The sprung legs of a small drone end in bare metal strips, which would dig into turf and scratch a van's floor. Each needs a foot.

- The strip is 5 mm thick and 15 mm wide, its width lying fore and aft. It comes down outwards at 48° to the ground and ends with its centre 10 mm above it.
- At touch-down the ground pushes up with 480 N. The leg flexes, so its angle changes and the foot slides outwards.
- The same foot should fit the left and right leg.
- Wet grass, gravel, −10 to 40 °C.
- 80 a year.

As the leg flexes the foot tilts, so I make it a short cylinder lying fore and aft: it rolls on the ground and always offers the same round face. It is 22 mm in diameter and 20 mm long, with its rims rounded by 2 mm so that they slide over turf.

A slot at 48° takes the strip with 0.15 mm for glue on each face. It is about 13 mm deep and closed at both ends by walls of 2.3 mm, so the strip can't work out fore or aft. Some 9 mm of solid material stays below the strip's end. There 480 N on 15 × 5 mm presses with at most 6.4 MPa, which PA12 bears easily.

Printing in powder makes the slanted blind slot without a tool. The foot is symmetrical fore and aft, so one piece serves both legs.

CAD program (CadQuery, mm):

```python
"""Foot. The origin is the middle of the cylinder, 11 above the ground; x points outwards and z up."""

import cadquery as cq

BOND = 0.15
SEAT = 0.1  # glue line at the strip's end
STANCE = 30  # the leg's and the foot's heights count from a datum so far above the ground
LEG_X, LEG_Z = 62, 106  # root
LEG_T, LEG_R, LEG_ANGLE, LEG_LENGTH, LEG_WIDTHS = 5, 25, 48, 154, (36, 24, 15)  # widths at the root, where it leaves the fuselage, and at the foot
FOOT = (184, 11 - STANCE, 22, 20)  # x, z, diameter, length

x, z, d, length = FOOT

slot = (
    cq.Workplane("XY")
    .box(40 + SEAT, LEG_WIDTHS[-1] + 2 * BOND, LEG_T + 2 * BOND, centered=(False, True, False))
    .translate((LEG_LENGTH - 40, 0, -BOND))
    .rotate((0, 0, LEG_T + LEG_R), (0, 1, LEG_T + LEG_R), -LEG_ANGLE)
    .rotate((0, 0, 0), (1, 0, 0), 180)
    .translate((LEG_X - x, 0, LEG_Z - z))
)

foot = (
    cq.Workplane("XZ")
    .circle(d / 2)
    .extrude(length / 2, both=True)
    .edges("%CIRCLE")
    .fillet(2)
    .cut(slot)
)

result = foot
```
